Two infrared receivers on a robot's rear circuit board must keep their aim when the robot is knocked. We need something to hold them; 1,000 a year, with no money for a mould.

Datum: the board's outer face, at mid-height. Each receiver is 5.8 wide, 7 long and 2.8 thick, with a lens on one broad side and three legs at one end. The lens is centred 1 past the receiver's middle, away from the legs. The legs are 0.5 thick and 2.54 apart; they are soldered in rows 20.5 and 17.5 above the datum, then bent over, 2 short of the receiver.
- One receiver looks forward, past the board's top edge at 26 and over a deck. The deck's top is 30 above the datum, and its edge is 11 ahead of the board's outer face.
- The other looks back, through a window centred 11 above the datum.

Nothing may rise more than 30 above the datum. A cover's inner face is 24.7 from the board. The holder can be glued to the board and to the receivers, and must keep the legs from being bent. There is no load but their own weight.

The receivers face opposite ways, so they sit at two levels. The forward one lies 7 mm off the board and points up, with its lens 27 mm above mid-height, beyond the board's edge. The deck still stands 3 mm higher, 17 mm ahead of the lens, so this receiver sees only what is more than about 10° above level. The rear one lies at 18 mm and points down, which puts its lens at 11 mm, behind the window.

At this volume, with no mould, sintered PA12 makes the stepped shape in one piece. It stands on a foot of 11 x 8.6 mm, glued to the board. A shaft through the middle takes both rows of legs. It walls them in up to 6.5 mm off the board. From there its upper side is open, to let the forward receiver in, and the rear one's legs have walls only beside and below them; something narrower than 6.2 mm could still reach them from above and bend them, so the holder doesn't yet protect the legs as asked. A 1.2 mm wall must be added between the two rows, from 6.5 to 19.4 mm off the board, with the side walls extended upward to meet it. The rows are 2.5 mm apart in the clear, which leaves 0.65 mm on each side of that wall, and both receivers still go in from the cover's side.

Each pocket leaves 0.2 mm round the receiver for glue, with walls of 1.2 mm. The forward pocket is open beneath the lens; the rear one has a floor and opens towards the cover. The holder ends 29.7 mm above mid-height and 19.4 mm off the board, so it stays inside both limits.

CAD program (build123d, mm):

```python
"""Receiver holder. Stands on the board, with a pocket for each infrared receiver and a shaft for their legs.

The origin is the datum; y runs up the board, and z out from it."""

from build123d import *

RECEIVER = (5.8, 7, 2.8)
RECEIVER_LEG = 0.5
RECEIVER_NECK = 2
RECEIVERS = {"Front receiver": (20.5, 7, 1), "Rear receiver": (17.5, 18, -1)}  # Y of the pads, height of the bent legs, their way along Y
RECEIVER_REACH = RECEIVER_NECK + RECEIVER[1] / 2
HOLDER_WALL, HOLDER_PLAY, HOLDER_FOOT = 1.2, 0.2, (13.5, 24.5)
STANDING = (Align.CENTER, Align.CENTER, Align.MIN)


def outline(*points):
    """A closed outline through the points, whichever way round they run."""
    turn = sum(a[0] * b[1] - a[1] * b[0] for a, b in zip(points, points[1:] + points[:1]))
    Polygon(*(points if turn > 0 else points[::-1]), align=None)


(front_pads, low, _), (rear_pads, high, _) = RECEIVERS.values()
wide, long, thick = RECEIVER
room, (start, end) = wide + 2 * HOLDER_PLAY, HOLDER_FOOT
top, bottom = front_pads + RECEIVER_NECK + long + HOLDER_PLAY, rear_pads - RECEIVER_NECK - long - HOLDER_PLAY - HOLDER_WALL
front_floor, rear_floor = low - thick / 2, high - thick / 2
with BuildPart() as holder:
    with BuildSketch(Plane.YZ):
        outline(
            (start, 0), (end, 0), (end, front_floor), (top, front_floor), (top, front_floor + thick), (front_pads, front_floor + thick), (rear_pads, rear_floor + thick),
            (bottom, rear_floor + thick), (bottom, rear_floor - HOLDER_WALL), (start, rear_floor - HOLDER_WALL - (start - bottom)),
        )
    extrude(amount=room / 2 + HOLDER_WALL, both=True)
    with Locations((0, (front_pads + rear_pads) / 2, 0)):
        Box(room, front_pads - rear_pads + 2 * (RECEIVER_NECK - HOLDER_PLAY - HOLDER_WALL), 2 * high, align=STANDING, mode=Mode.SUBTRACT)
    for pads, height, along in RECEIVERS.values():
        with Locations((0, pads + along * RECEIVER_REACH, height - thick / 2)):
            Box(room, long + 2 * HOLDER_PLAY, high, align=STANDING, mode=Mode.SUBTRACT)
        with Locations((0, pads + along * RECEIVER_NECK / 2, height - RECEIVER_LEG)):
            Box(room, RECEIVER_NECK, high, align=STANDING, mode=Mode.SUBTRACT)

result = holder.part
```
